A child's finger works a small side-acting switch through the roof of a hand-held camera. The roof has a 13.2 mm round hole. Taking the roof's general inner face as datum, its outside is 1.5 mm above, and around the hole the inside is relieved 0.3 mm upward. The switch's stem ends 1.0 mm below the datum, under the hole's centre, travels 0.25 mm and needs about 2 N. The part is put in from inside, must not fall out, must never hold the switch down, and should lie about level with the roof. One per camera, 2,000 a year.

The button rests directly on the switch's stem and has no spring of its own; the switch returns it. It is a plain disc 12.6 mm across, with 0.3 mm of clearance around it in the hole, which lets it tilt a little when pressed off-centre.

A 14.8 mm flange keeps it captive, overlapping the hole's edge by 0.8 mm a side. The flange is 1 mm thick, which puts its top at the datum and leaves the 0.3 mm relief free above it. Small errors in height then use up that gap before they can load the switch.

The top stands 0.1 mm above the roof, enough to feel, and sinks 0.15 mm below it when pressed. Its edge is rounded to 0.4 mm. ABS is stiff enough at 2.6 mm of total thickness. The mould parts at the flange, and the gate is on the flange's rim, hidden under the roof.

The part in CadQuery (millimetres):

```python
"""Camera button. Rests on its switch, captive by its flange, whose top is z = 0."""

import cadquery as cq

CAM_WALL = 1.5
BUTTON_D = 12.6
BUTTON_FLANGE_D = 14.8
BUTTON_FLANGE_T = 1.0

result = (
    cq.Workplane("XY")
    .circle(BUTTON_D / 2)
    .extrude(CAM_WALL + 0.1)
    .faces(">Z")
    .edges()
    .fillet(0.4)
    .union(cq.Workplane("XY").circle(BUTTON_FLANGE_D / 2).extrude(-BUTTON_FLANGE_T))
)
```
